Two endless tracks carry a rover that weighs 67 kg loaded. It drives on concrete, soil and gravel at up to 2.5 m/s, and turns on the spot by skidding them sideways.

Datum is the line through the two wheel axes. The wheels are 285 mm apart; one slides 3 mm each way to fit and tension the track, at 170 N a run. Each wheel has a 65.5 mm radius, a 44 mm width and 28 grooves. These are 3.8 mm deep, 4.4 mm wide at the floor and about 6 mm at the mouth. A plain flange, 3 mm wide, divides them in the middle at full radius. The driven wheel pulls with up to 314 N more.

A fixed skid lies 60 mm below the datum line, inside the loop. The floor is 72.5 mm below it. 600 a year.

Rubber grips and bends, but it stretches. At 170 N a 45 × 3 mm band sees 1.3 MPa and would grow by about a third, far beyond 3 mm of slide. So natural rubber is pressed round an endless aramid ply, 0.8 mm thick, which sets the length.

The ply lies on the pitch line, at 66.8 mm radius. There 28 grooves give a 15 mm pitch, and the loop comes to 990 mm with 66 tooth stations.

The inner teeth stand in two rows with 4 mm between them. The wheel's flange runs in that gap with 0.5 mm a side and keeps the track on in skidding turns. The teeth are 3.5 mm high, 0.3 mm short of the groove's floor, and taper from 5 to 3.2 mm to enter freely. Their tips pass 2 mm below the skid.

Outside, 22 cleats stand 4 mm high and 40 mm long, one at every third tooth.

The model, in FreeCAD:

```python
"""Track. Its ply gives it its length, and the idler's slide its tension."""

import FreeCAD as App
import Part
from FreeCAD import Vector
from math import pi

WHEELBASE = 285
AXLE_X = WHEELBASE / 2
TRACK_WIDTH = 45
TRACK_PITCH, WHEEL_GROOVES, CLEAT_EVERY = 15, 28, 3
WHEEL_R, BAND, CLEAT_HIGH = 65.5, 3, 4
LUG_ROOT, LUG_TIP, LUG_HIGH, LUG_GAP = 5, 3.2, 3.5, 4
CLEAT_ROOT, CLEAT_TIP, CLEAT_LONG = 7, 4.5, 40
PITCH_R, PLY, PLY_GAP = WHEEL_GROOVES * TRACK_PITCH / 2 / pi, 0.8, (4, 20)


def trapezoid(inner, outer, inner_wide, outer_wide, z):
    points = [(inner, -inner_wide / 2), (outer, -outer_wide / 2), (outer, outer_wide / 2), (inner, inner_wide / 2)]
    return Part.Face(Part.makePolygon([Vector(x, y, z) for x, y in points + points[:1]]))


def slot(radius):
    """A full-width block with round ends about both axles."""
    z = -TRACK_WIDTH / 2
    a, b = Vector(-AXLE_X, -radius, z), Vector(AXLE_X, -radius, z)
    c, d = Vector(AXLE_X, radius, z), Vector(-AXLE_X, radius, z)
    wire = Part.Wire([
        Part.LineSegment(a, b).toShape(),
        Part.Arc(b, Vector(AXLE_X + radius, 0, z), c).toShape(),
        Part.LineSegment(c, d).toShape(),
        Part.Arc(d, Vector(-AXLE_X - radius, 0, z), a).toShape(),
    ])
    return Part.Face(wire).extrude(Vector(0, 0, TRACK_WIDTH))


def track_stations():
    """A place for each inner tooth, with +x pointing out of the loop and its origin a wheel's radius inside."""
    straight, round_end = round(WHEELBASE / TRACK_PITCH), WHEEL_GROOVES // 2
    up = Vector(0, 0, 1)
    half = [App.Placement(Vector(AXLE_X - k * TRACK_PITCH, 0, 0), App.Rotation(up, 90)) for k in range(straight)]
    half += [App.Placement(Vector(-AXLE_X, 0, 0), App.Rotation(up, 90 + k * 180 / round_end)) for k in range(round_end)]
    half_turn = App.Placement(Vector(0, 0, 0), App.Rotation(up, 180))
    return half + [half_turn * place for place in half]


def make_track_ply():
    """An endless aramid weave on the pitch line."""
    ply = slot(PITCH_R + PLY / 2).cut(slot(PITCH_R - PLY / 2))
    gap = Part.makeBox(2 * PLY, *PLY_GAP, Vector(PITCH_R - PLY, -PLY_GAP[0] / 2, -PLY_GAP[1] / 2))
    return ply.cut([gap.transformed(place.toMatrix()) for place in track_stations()[::CLEAT_EVERY]])


outside = WHEEL_R + BAND
lugs = [
    trapezoid(WHEEL_R - LUG_HIGH, WHEEL_R + 0.2, LUG_TIP, LUG_ROOT, z).extrude(Vector(0, 0, (TRACK_WIDTH - LUG_GAP) / 2))
    for z in (-TRACK_WIDTH / 2, LUG_GAP / 2)
]
cleat = trapezoid(outside - 0.2, outside + CLEAT_HIGH, CLEAT_ROOT, CLEAT_TIP, -CLEAT_LONG / 2).extrude(Vector(0, 0, CLEAT_LONG))

part = slot(outside).cut(slot(WHEEL_R))
teeth = [lug.transformed(place.toMatrix()) for place in track_stations() for lug in lugs]
teeth += [cleat.transformed(place.toMatrix()) for place in track_stations()[::CLEAT_EVERY]]
part = part.multiFuse(teeth).removeSplitter()
part = part.cut(make_track_ply()).removeSplitter()

result = part
Part.show(result)
```
